Two steel guide rods carry a moving carriage, and this part holds their ends on top of a printed tower. The datum is the centre of the tower's flat top, 66 mm wide and 30 mm deep. The rods are 6 mm h6, lie 12.5 mm either side of the centre with their axes level with that top, and enter 18 mm from the inner side. The tower has a notch 37.4 mm wide and 6.2 mm deep, open to the inner side and closed by a 3 mm wall at the outer side. M3 threaded inserts sit at ±28 mm across and ±10 mm in depth. A switch needs the middle 14.6 mm of the notch. A flat bar lies along the right-hand screws, 7 mm above the tower's top. One rod pulls up with 16 N while the other presses down with 9 N. One is needed per year.

The rods' axes lie in the joint between the two parts, so a plain cap would hold only half of each rod. I give it a tongue 37 mm wide and 6 mm deep that drops into the notch. Each rod then sits in one closed bore, and no screw force squeezes it. The tongue is open in the middle for the switch.

The plate above is 7 mm thick, which puts the bar at its height and leaves 4 mm over each rod. Below the bores there are 3 mm.

Printed holes aren't round enough for h6 rods, so the bores are drilled 5.8 mm and reamed to 6 H7. They are blind and stop the rods endwise. Four screws hold the 16 N with ease, and ABS is stiff enough for a one-off that needs no tooling.

The model, in FreeCAD:

```python
"""Near cap."""

import FreeCAD as App
import Part
from FreeCAD import Vector

M3_CLEAR = 3.4
LEAD_IN = 0.4
NEAR_Y = -113
FAR_Y = 114
TOWER_W = 66
NEAR_D = 30
FAR_D = 36
TOWER_INSET = 5
CAP_T = 7
TONGUE_W, TONGUE_H, TONGUE_PLAY = 37, 6, 0.2  # under each cap, round the rods' bores
HOLLOW_WALL = 3
ROD_D, ROD_PITCH, ROD_CHAMFER = 6, 25, 0.5
ROD_L, ROD_END_PLAY, ROD_DRILL, ROD_DRILL_OVER = 230, 0.1, 5.8, 0.5
NEAR_FACE, FAR_FACE = NEAR_Y + NEAR_D / 2, FAR_Y - FAR_D / 2
ROD_BORE_L = (ROD_L - FAR_FACE + NEAR_FACE) / 2 - ROD_CHAMFER + ROD_END_PLAY
SWITCH_POCKET_W = 14.6


def square(x, y, width, length):
    """The corners of a hole pattern, left ones first."""
    return [(x + i * width / 2, y + j * length / 2) for i in (-1, 1) for j in (-1, 1)]


def tower_holes(x, y, depth):
    return square(x, y, TOWER_W - 2 * TOWER_INSET, depth - 2 * TOWER_INSET)


def tower_cap(depth, tongue_l, facing):
    """Origin on the rods' level. The cap lies flat on its tower and holds the rods' ends in blind bores, which open toward facing * y."""
    cap = Part.makeBox(TOWER_W, depth, CAP_T, Vector(-TOWER_W / 2, -depth / 2, 0))
    cap = cap.makeChamfer(LEAD_IN, [e for e in cap.Edges if e.CenterOfMass.z > CAP_T - 0.01])

    tongue_y = facing * (depth - tongue_l) / 2
    tongue = Part.makeBox(TONGUE_W, tongue_l, TONGUE_H, Vector(-TONGUE_W / 2, tongue_y - tongue_l / 2, -TONGUE_H))
    low_sides = [e for e in tongue.Edges
                 if e.CenterOfMass.z < -TONGUE_H + 0.01 and abs(e.CenterOfMass.x) > TONGUE_W / 2 - 0.01]
    tongue = tongue.makeChamfer(2 * LEAD_IN, low_sides)
    cap = cap.fuse(tongue).removeSplitter()

    inward = Vector(0, -facing, 0)
    for s in (-1, 1):
        mouth = Vector(s * ROD_PITCH / 2, facing * depth / 2, 0)
        drill_end = mouth + inward * (ROD_BORE_L + ROD_DRILL_OVER)
        cap = cap.cut(Part.makeCylinder(ROD_DRILL / 2, ROD_BORE_L + ROD_DRILL_OVER, mouth, inward))
        cap = cap.cut(Part.makeCone(ROD_DRILL / 2, 0, 0.3 * ROD_DRILL, drill_end, inward))
        cap = cap.cut(Part.makeCylinder(ROD_D / 2, ROD_BORE_L, mouth, inward))  # H7, a push fit on the h6 rods
        cap = cap.cut(Part.makeCone(ROD_D / 2 + LEAD_IN, ROD_D / 2, LEAD_IN, mouth, inward))

    for x, y in tower_holes(0, 0, depth):
        cap = cap.cut(Part.makeCylinder(M3_CLEAR / 2, CAP_T + 2, Vector(x, y, -1)))
    return cap


cap = tower_cap(NEAR_D, NEAR_D - HOLLOW_WALL - TONGUE_PLAY, 1)
pocket = Part.makeBox(SWITCH_POCKET_W, NEAR_D, TONGUE_H, Vector(-SWITCH_POCKET_W / 2, -NEAR_D / 2, -TONGUE_H))
cap = cap.cut(pocket)  # room for the home switch

result = cap.removeSplitter()
Part.show(result)
```
